The last motor of a robot rides inside a housing that swings in the wrist's fork, and its tail sticks out at the back. Please cover it.

Measured back from the swing axis, the housing's rear face is at 58 mm: a ring of 104 mm inside and 140 mm outside diameter, with four M6 threads on a 122 mm circle, at 45° to the swing axis. A gasket there is 0.8 mm thick when tightened. The motor ends at 70 mm and is 95 mm across its corners.

As the housing swings, everything at its back has to stay within 115 mm of the swing axis, and the fork's cheeks are 156 mm apart, but only 148 mm within 67 mm of the swing axis, where each has a round boss. Weld spatter and oil mist must stay out, and the cover gets knocked by tools. 800 a year.

A shallow round cap fits all of this. Its inside is 102 mm across at the floor and ends 80 mm behind the swing axis, so the motor has 10 mm behind it and over 3 mm at its corners.

The outside is 140 mm at the joint and ends at 86 mm. A sharp rear corner would swing at 110 mm radius, close to the limit; rounding it by 12 mm brings that to 105.

The rim is about 18 mm thick, which gives the gasket a broad seat and room for the screws. Their heads sit in 11 mm counterbores, on 5.2 mm of metal, so nothing sticks out to be caught and M6 × 16 screws are long enough.

Aluminium A356 keeps the swinging mass low, and a 6 mm floor stands knocks. The shape draws straight out of a sand mould. Only the joint face is milled, with 3 mm of stock, and the four holes drilled.

The model, in CadQuery:

```python
"""Tilt cover."""

import cadquery as cq

CLEARANCE = 6.6
COUNTERBORE = 11
STOCK = 3  # on machined faces of castings
GASKET_GAP = 0.8
TILT_BACK = -58

TILT_COVER_FACE = TILT_BACK - GASKET_GAP
TILT_COVER = [
    (TILT_COVER_FACE + STOCK, 70),
    (-86, 68),
    (-86, 0),
    (-80, 0),
    (-80, 51),
    (TILT_COVER_FACE + STOCK, 52),
]

tilt_cover_casting = (
    cq.Workplane("XY")
    .polyline(TILT_COVER)
    .close()
    .revolve(360, (0, 0, 0), (1, 0, 0))
    .edges(cq.selectors.RadiusNthSelector(0))
    .fillet(6)
    .faces("<X")
    .edges("%CIRCLE")
    .fillet(12)
)

face_cut = cq.Workplane("YZ", origin=(TILT_COVER_FACE, 0, 0)).rect(144, 144).extrude(STOCK)

cover = (
    tilt_cover_casting.cut(face_cut)
    .copyWorkplane(cq.Workplane("ZY", origin=(-86, 0, 0)))
    .polarArray(61, 45, 360, 4)
    .cboreHole(CLEARANCE, COUNTERBORE, TILT_BACK - 6 + 86)
)

result = cover
```
